A rotating punch makes holes in fabric. It is one of several tools that drop into the same steered socket. This part is its housing, between an air motor on top and the spindle inside.

Heights are from the face on which the tool rests, up positive:
- Socket: bore 40, rim 50 across. Its set screw M5 comes in 5.5 below the face and must fix the tool's angle.
- Spindle: diameter 12, from 68 above to 179 below.
- A bearing 12 x 28 x 8 carries the punch's thrust, about 450 N. Its lower side lies 149 below, where the spindle has its retaining ring.
- Motor nose: thread M16, 12 long. Its 6 mm shaft reaches 31 below its seat and enters the spindle's top, where an M3 screw 60 above the face locks it.
- 300 a year; changed by hand.

All the interfaces share one axis, so the body is turned and bored from 6061 bar and anodised, which keeps a tool that is lifted by hand light.

The shank is 39.96 mm across and 149 mm long, so the bearing sits at its lower end, close to the punch. The bearing is pressed into a 27.98 mm seat, 8 mm deep. The step above it takes the thrust. A 14 mm bore runs through the rest and clears the spindle by 1 mm.

The head is 50 mm across, like the socket's rim, and 85 mm high. That height brings the motor's shaft down to 54 mm, so it overlaps the spindle's top by 14 mm. A 3.4 mm hole at 60 mm lets a key reach the locking screw.

A drilled dimple 5.5 mm below the face receives the socket's set screw, which both locks the tool and sets its angle.

The model, in OpenSCAD:

```openscad
// Punch body.

$fn = 96;

PITCH = 2;    // M16
CLEAR = 3.4;  // M3
LEAD_IN = 0.5;
DRILL_POINT = 118;
TIGHT = 0.02;  // interference of pressed rings and pins
SLEEVE_H = 88;
SOCKET_D = 40;
TOOL_SCREW_Z = 82.5;
TOOL_D = SOCKET_D - 0.04;
TOOL_BOTTOM = -61;
SPARE_SHANK = SLEEVE_H - TOOL_BOTTOM;
PUNCH_H = 85;
PUNCH_SCREW_Z = 60;
eps = 0.01;

// Cutters start at z = 0 and go up into the material.
module drill(d, depth) {
    translate([0, 0, -eps])
        cylinder(d = d, h = depth + eps);
}

// A chamfer of 45 degrees on the mouths of holes.
module mouth(d, size = LEAD_IN) {
    translate([0, 0, -eps])
        cylinder(r1 = d / 2 + size + eps, r2 = d / 2, h = size + eps);
}

// A reamed or bored seat with its lead-in.
module seat(d, depth) {
    drill(d, depth);
    mouth(d);
}

module pointed_hole(d, depth) {
    rotate_extrude()
        polygon([
            [0, -eps],
            [d / 2, -eps],
            [d / 2, depth],
            [0, depth + d / 2 / tan(DRILL_POINT / 2)]
        ]);
}

// The socket's set screw enters it, and so sets the tool's angle and locks it in.
module tool_dimple(z = TOOL_SCREW_Z) {
    translate([-TOOL_D / 2, 0, z])
        rotate([0, 90, 0])
            pointed_hole(5.2, 2.6);
}

// A tool for the steered socket; z = 0 is the face on which it rests.
module spare_tool(nose, head) {
    r = TOOL_D / 2;
    difference() {
        rotate_extrude()
            polygon(concat(
                nose,
                [[r - 1, -SPARE_SHANK], [r, 1 - SPARE_SHANK], [r, 0]],
                head
            ));
        tool_dimple(TOOL_SCREW_Z - SLEEVE_H);
    }
}

difference() {
    spare_tool(
        [[0, -SPARE_SHANK]],
        [[25, 0], [25, PUNCH_H - 1], [24, PUNCH_H], [0, PUNCH_H]]
    );

    translate([0, 0, PUNCH_H])
        rotate([180, 0, 0]) {
            drill(16, 16);
            drill(16 - PITCH, PUNCH_H + SPARE_SHANK);
        }

    translate([0, 0, -SPARE_SHANK]) {
        drill(24, 10);
        seat(28 - TIGHT, 8);  // a 6001 bearing takes the punch's thrust
    }

    translate([0, 0, PUNCH_SCREW_Z])
        rotate([0, -90, 0])
            drill(CLEAR, 25 + eps);  // key access
}
```
